A vacuum chamber of 55 x 35 mm box tube, wall 3 mm, needs a flange welded to its open end. A drive unit is bolted to it and lifted off whenever the probe's wires break.

Datum is the joint face, on the tube's axis; the tube ends 17 mm below. The drive's flange is 100 mm across and 21 mm thick, with eight 5.5 mm holes on an 86 mm circle, the first 22.5° from the tube's wide axis. On that axis, at 43 mm radius, is a 4.1 mm hole for a dowel. Between the flanges sits a bellows' steel foot, 61.96 mm across and 5 mm thick, of which the drive's flange takes 3 mm. The foot must be sealed against this part for unbaked high vacuum.

A fork 42 mm wide and a stem 18 mm thick pass through, guided by hand. The joint carries up to 36 N m. Ten a year.

Because welding pulls a flange out of true, this one is turned from a 6061-T6 slug, milled on the tube side, and gets its seal side finished after welding. The disc is 100 x 11 mm. A 6 mm neck with the tube's own outline makes a flush butt weld, and a 1 mm lip centres it.

The foot sits in a recess 62 mm across and 2 mm deep, so the two flanges meet metal to metal. In its floor a groove 1.9 mm deep takes a 52 x 2.5 mm O-ring, squeezed by 24 %.

The opening is 46 x 24 mm with 8 mm corners, 2 mm wider than the fork on each side. Chamfers of 1.5 and 1 mm at its mouths lead the fork in and out.

Eight M5 bolt heads sink 5.5 mm into the tube side. At 36 N m the most loaded bolt takes 4 x 36 / (8 x 0.086) = 209 N. A pressed 4 mm dowel sets the angle.

The model, in FreeCAD:

```python
"""Chamber flange.

The origin lies on the tube's axis at the disc's tube side, 11 mm below the joint face. Z points to the drive, X along the tube's wide axis.
"""

import math
import FreeCAD as App
import Part
from FreeCAD import Vector

BREAK = 0.5  # edge breaks and lead-ins
CLEAR = {3: 3.4, 4: 4.5, 5: 5.5, 6: 6.6}  # ISO 273 clearance holes
COUNTERBORE = {3: 6.5, 4: 8, 5: 9.5, 6: 11}
GROOVE = {2: (2.7, 1.5), 2.5: (3.3, 1.9)}  # O-ring cord: width and depth of its groove
TIGHT = -0.02
DOWEL_D, DOWEL_L = 4, 12
DOWEL_PRESS = DOWEL_D + TIGHT
DOWEL_DEPTH = DOWEL_L / 2 + 1
TUBE_W, TUBE_H, TUBE_WALL, TUBE_R = 55, 35, 3, 1
SPIGOT_L, SPIGOT_R, SPIGOT_PLAY = 1, 3, 0.6  # a lip that centres a piece in the tube and melts into the weld's root
SPIGOT = (TUBE_W - 2 * TUBE_WALL - SPIGOT_PLAY, TUBE_H - 2 * TUBE_WALL - SPIGOT_PLAY)
FLANGE_D = 100
FLANGE_T = 11
FLANGE_BREAK = 1
WELD_NECK = 6  # of the tube's own outline, so that the butt weld joins flush sides
BOLT_CIRCLE, BOLTS, BOLT_SINK = 86, 8, 5.5
OPENING, OPENING_R, OPENING_IN, OPENING_OUT = (46, 24), 8, 1.5, 1  # with the chamfers that lead the fork in and out
FOOT_RING = (52, 2.5)
FLANGE_DOWEL = [(BOLT_CIRCLE / 2, 0)]
BELLOWS_FOOT_D = 62
BELLOWS_FOOT_SUNK = 2


def polar(r, angle):
    return r * math.cos(math.radians(angle)), r * math.sin(math.radians(angle))


def circle_of(d, count, start=0):
    return [polar(d / 2, start + 360 * k / count) for k in range(count)]


BOLT_HOLES = circle_of(BOLT_CIRCLE, BOLTS, 180 / BOLTS)


def boss(d, z0, z1):
    return Part.makeCylinder(d / 2, z1 - z0, Vector(0, 0, z0))


def rounded_block(w, h, r, z0, z1):
    block = Part.makeBox(w, h, z1 - z0, Vector(-w / 2, -h / 2, z0))
    corners = [e for e in block.Edges if e.BoundBox.ZLength > (z1 - z0) / 2]
    return block.makeFillet(r, corners)


def holes(shape, points, d, z0, z1):
    return shape.cut([Part.makeCylinder(d / 2, z1 - z0, Vector(x, y, z0)) for x, y in points])


def sinks(shape, points, d, mouth, top):
    deep = (mouth - d) / 2
    return shape.cut([Part.makeCone(d / 2, mouth / 2, deep, Vector(x, y, top - deep)) for x, y in points])


def seats(shape, points, d, top, depth):
    """Holes that fit something, each with its lead-in."""
    shape = holes(shape, points, d, top - depth, top)
    return sinks(shape, points, d, d + 2 * BREAK, top)


def ring_groove(shape, top, ring):
    wide, deep = GROOVE[ring[1]]
    groove = boss(ring[0] + 2 * wide, top - deep, top).cut(boss(ring[0], top - deep, top))
    return shape.cut(groove)


def opening_edges(shape, z):
    return [
        e for e in shape.Edges
        if all(
            abs(v.Z - z) < 0.01 and abs(v.X) < OPENING[0] / 2 + 0.01 and abs(v.Y) < OPENING[1] / 2 + 0.01
            for v in e.Vertexes
        )
    ]


floor, mouth = FLANGE_T - BELLOWS_FOOT_SUNK, -WELD_NECK - SPIGOT_L
flange = boss(FLANGE_D, 0, FLANGE_T)
flange = flange.makeChamfer(FLANGE_BREAK, [e for e in flange.Edges if isinstance(e.Curve, Part.Circle)])
neck = rounded_block(TUBE_W, TUBE_H, TUBE_R, -WELD_NECK, 0)
spigot = rounded_block(*SPIGOT, SPIGOT_R, mouth, -WELD_NECK)
flange = flange.fuse([neck, spigot]).removeSplitter()
flange = seats(flange, [(0, 0)], BELLOWS_FOOT_D, FLANGE_T, BELLOWS_FOOT_SUNK)
flange = ring_groove(flange, floor, FOOT_RING)
flange = flange.cut(rounded_block(*OPENING, OPENING_R, mouth, FLANGE_T)).removeSplitter()
for z, size in ((floor, OPENING_IN), (mouth, OPENING_OUT)):
    flange = flange.makeChamfer(size, opening_edges(flange, z))
flange = holes(flange, BOLT_HOLES, CLEAR[5], 0, FLANGE_T)
flange = holes(flange, BOLT_HOLES, COUNTERBORE[5], 0, BOLT_SINK)
flange = seats(flange, FLANGE_DOWEL, DOWEL_PRESS, FLANGE_T, DOWEL_DEPTH)

result = flange.removeSplitter()
Part.show(result)
```
